When a switch closes, its latch must stay clear of the turning main lever until the catching face has gone by. This part, carried on that lever, keeps the latch away and then lets it drop.

Datum: the main shaft's axis, seen from the front, switch open, angles anticlockwise from the right.

- The latch's follower has a round nose 8 mm wide, centred at 77.6 mm radius and −47°. A spring presses it inward with about 10 N.
- The follower spans 3.7 to 15.7 mm in front of the main lever's face. A fixed plate stands 16 mm in front of that face.
- The shaft turns 50° anticlockwise to the latched position and overruns to 53°.
- The main lever is hardened, 12 thick, with two 6.6 holes at 52 mm radius, at −84° and −64°.

One per switch, 600 a year.

The follower has to rest on a constant radius for nearly the whole stroke, so the part is a segment of a ring. Its rim is at 77.6 − 4 = 73.6 mm, where the nose just touches.

The segment runs from −95.6° to −43.1°. The leading end gives the follower 4° of support at rest. The trailing edge passes the follower's centre after 48.5° of turn, just before the latched position, and the overrun to 53° gives the nose room to drop in.

At 8 mm thick it overlaps the follower by 4.3 mm and clears the fixed plate by 8. The same thickness gives the two M6 threads their grip. Screws come through the main lever from behind, so no head stands in the follower's way.

With only 10 N on the rim, zinc-plated S235 is hard enough. It is laser cut, then tapped.

The model, in FreeCAD:

```python
"""Hold off cam. Keeps the latch off the main lever's rim until the catching face has passed."""

import math
import FreeCAD as App
import Part
from FreeCAD import Vector


def polar(radius, angle):
    return Vector(radius * math.cos(math.radians(angle)), radius * math.sin(math.radians(angle)), 0)


def bearing(way):
    return math.degrees(math.atan2(way.y, way.x))


MAIN = Vector(-209, 1145, 0)
MAIN_SWING = 50
LATCH_R = 89.5
LATCH_ANGLE = -62
HALF = MAIN + polar(LATCH_R + 0.5, LATCH_ANGLE)
FEELER = polar(25, 65)
CAM_T, CAM_SCREWS = 8, [polar(52, angle) for angle in (-84, -64)]
TOE_D = 8
ORIGIN = Vector(0, 0, 0)
Z = Vector(0, 0, 1)


def sector(radius, start, end, t):
    return Part.makeCylinder(radius, t, ORIGIN, Z, end - start).rotated(ORIGIN, Z, start)


feeler = HALF + FEELER - MAIN
cam = sector(feeler.Length - TOE_D / 2, bearing(feeler) - MAIN_SWING + 1.5, bearing(feeler) + 4, CAM_T)
cam = cam.cut(Part.makeCylinder(80 / 2, CAM_T))
for centre in CAM_SCREWS:
    cam = cam.cut(Part.makeCylinder(6 / 2, CAM_T, centre))

result = cam
Part.show(result)
```
